- Purpose: house a hand-worked spring bolt that keeps a lid shut on a foam aircraft. It is glued into the foam with its top flush.
- Datum: middle of the top front edge; y toward the back, z up, in mm.
- Sliding piece inside: 16 wide, with a bolt 10 wide and 7 high whose underside is at z = -10.9. The bolt stands out 3.5 in front. A knob 6 wide and 3 thick comes up through the top, and the piece must travel 5 back. Two cheeks, 3 to 5 from the middle on each side of the spring, reach back to y = 11.6 when the bolt is out.
- Spring behind it: 5 outside diameter, 24 free, about 20 fitted, axis at z = -8.2.
- A 3 mm plate is glued on below at z = -11.
- A servo arm sweeps 18 below the top; stay within 16, plate included.
- The lid pulls the bolt upward with up to 9 N.
- Outdoors, in sun. 6,000 a year.

Six thousand small boxes a year with guides inside call for an injection moulding, and sun on the visible top calls for ASA.

The case is 20 × 26 × 11 mm with 1.6 mm walls and is open below. The bolt's opening runs down to that open side and the knob's slot goes straight through the roof, so everything draws in one direction and the mould needs no slide.

The slot does two jobs. At 6.4 mm wide it guides the knob, and its length of about 8 mm less the knob's 3 mm sets the 5 mm of travel.

Three ribs on the back wall keep the spring straight: one on each side with 0.5 mm of play and one above it. They end short of the slider at full travel. The bolt is cored from above, so the 9 N pull presses only its two side ribs on the front wall's edge, with 9 / (2 × 1.6 × 1.6) = 1.8 MPa.

The model, in build123d:

```python
"""Latch case. Origin: the middle of the top front edge; the bolt stands out toward -y."""

from build123d import *

DRAFT = 1
LATCH_W, LATCH_L, LATCH_H, LATCH_WALL = 20, 26, 11, 1.6
BOLT_W = 10
BOLT_H = 7
LATCH_TRAVEL = 5
KNOB_W = 6
KNOB_T = 3
SLIDE_PLAY = 0.2
SPRING_D = 5


def latch_room():
    with BuildPart() as room:
        with BuildSketch(Plane.XY.offset(-LATCH_H)), Locations((0, LATCH_L / 2)):
            RectangleRounded(LATCH_W - 2 * LATCH_WALL, LATCH_L - 2 * LATCH_WALL, 0.4)
        extrude(amount=LATCH_H - LATCH_WALL, taper=DRAFT / 2)
        with BuildSketch(Plane.XZ.offset(1)), Locations((0, -LATCH_H)):  # way out for the bolt
            Trapezoid(BOLT_W + 5 * SLIDE_PLAY, BOLT_H + 2 * SLIDE_PLAY, 90 - 3 * DRAFT, align=(Align.CENTER, Align.MIN))
        extrude(amount=-LATCH_WALL - 2)
    return room.part


back = LATCH_L - LATCH_WALL
with BuildPart() as case:
    with BuildSketch(Plane.XY.offset(-LATCH_H)), Locations((0, LATCH_L / 2)):
        RectangleRounded(LATCH_W, LATCH_L, 2)
    extrude(amount=LATCH_H, taper=DRAFT / 2)
    add(latch_room(), mode=Mode.SUBTRACT)
    for x, length, depth in ((-SPRING_D / 2 - 1.1, 7, LATCH_H - 2.5), (SPRING_D / 2 + 1.1, 7, LATCH_H - 2.5), (0, 13, LATCH_H - LATCH_WALL - SPRING_D - 0.6)):  # ribs that guide the spring
        with BuildSketch(Plane.XY.offset(-LATCH_WALL)), Locations((x, back + 0.5)):
            Rectangle(1.2, length, align=(Align.CENTER, Align.MAX))
        extrude(amount=-depth, taper=DRAFT / 2)
    with Locations((0, LATCH_WALL, 0)):
        Box(KNOB_W + 2 * SLIDE_PLAY, KNOB_T + LATCH_TRAVEL - 0.05, LATCH_WALL, align=(Align.CENTER, Align.MIN, Align.MAX), mode=Mode.SUBTRACT)

result = case.part
```
